Please design the bracket that anchors a pedal's return spring to its post. Datum: the post's flat outer face, x outward, y toward the drum, z up from the bracket's middle.

The spring pulls up on an M6 screw whose axis is at x 18, y 0. It hooks on about 45 mm above the bracket's middle and leans up to about 10 degrees away from the drum during the stroke. Two hand nuts, 20 mm across, squeeze the bracket from above and below, and the screw must slide freely when they are slack.

Two M5 countersunk screws hold the bracket at y 13, z ±11. The lower one is 30 mm long and passes the 15 mm post into a rod, where it needs 10 mm of thread.

A latch of 1.5 mm wire pivots on the bracket about the y axis through the screw's axis. Its legs run down at y ±10.35, and its ends turn inward to y ±4.5.

The pull pulsates up to about 110 N. We need 6,000 a year.

The pull is small, but it acts to one side of the fixing screws, so the bracket is a plate with a slanting arm. Die-cast A380 gives that shape in one piece; drilling and paint finish it.

The plate is 36 mm tall, 15 mm wide and about 4 mm thick, which leaves the long screw 11 mm of thread in the rod. The arm is 8 mm thick and about 13 mm wide where it leaves the plate. With 110 N acting 14 mm out, bending there is only about 11 MPa. The sideways offset also twists the arm with at most about 1.2 N·m, which adds about 6 MPa of shear; the spring's lean takes some of this twist off. Both stresses are small for A380.

The arm ends in an 8 mm radius, which stays inside the latch legs at 9.6 mm. A 6.4 mm hole lets the M6 screw slide, and two 1.7 mm side holes take the wire ends.

The die parts at mid-height, so the arm has 2 degrees of draft and the plate at least 1 degree on its front and sides. The plate's back must lie flat on the post and has no draft, so a slide that draws off along x must form it.

CAD program (CadQuery, mm):

```python
"""Spring lug."""

import math
import cadquery as cq

SINK = 11.2
POST_X = 59.5
POST_W = 15
TIE_Y = 13
TIE_Z = 31
LUG_Z, LUG_H, LUG_R, LUG_PLATE = 42, 8, 8, 4
LUG_SCREW = LUG_Z - TIE_Z
CRANK_X = 85

LUG_REACH = CRANK_X - POST_X - POST_W / 2
FRONT = LUG_PLATE + 0.2

# Plate, with its front falling away by 1 degree above and below the arm
plate = (
    cq.Workplane("YZ")
    .polyline([(TIE_Y + 7.5, 0), (TIE_Y + 7, LUG_SCREW + 7), (TIE_Y - 7, LUG_SCREW + 7), (TIE_Y - 7.5, 0),
               (TIE_Y - 7, -LUG_SCREW - 7), (TIE_Y + 7, -LUG_SCREW - 7)])
    .close()
    .extrude(FRONT)
    .edges("|X").edges(">Z or <Z").fillet(5)
)
half = LUG_SCREW + 9
edge = FRONT - half * math.tan(math.radians(1))
drafted = (
    cq.Workplane("XZ")
    .polyline([(-1, -half), (edge, -half), (FRONT, 0), (edge, half), (-1, half)])
    .close()
    .extrude(30, both=True)
)
plate = plate.intersect(drafted)

# Arm and its round end, drafted both ways from the middle
boss = cq.Workplane("XY").center(LUG_REACH, 0).circle(LUG_R).extrude(LUG_H / 2, taper=2)
arm = (
    cq.Workplane("XY")
    .polyline([(1, TIE_Y + 6), (1, TIE_Y - 6), (LUG_REACH - 4, -5), (LUG_REACH + 4, 5)])
    .close()
    .extrude(LUG_H / 2, taper=2)
    .union(boss)
    .mirror("XY", union=True)
)
lug = plate.union(arm)

# Countersunk screw holes in the plate
lug = (
    lug.copyWorkplane(cq.Workplane("YZ", origin=(FRONT, 0, 0)))
    .pushPoints([(TIE_Y, s * LUG_SCREW) for s in (1, -1)])
    .cskHole(5.5, SINK + 0.4, 90)
)

# Hole through the round end, and the small cross hole
lug = lug.copyWorkplane(cq.Workplane("XY", origin=(LUG_REACH, 0, LUG_H / 2))).hole(6.4, LUG_H + 1)
cross_hole = cq.Workplane("XZ", origin=(LUG_REACH, LUG_R, 0)).circle(1.7 / 2).extrude(2 * LUG_R + 1)

result = lug.cut(cross_hole)
```
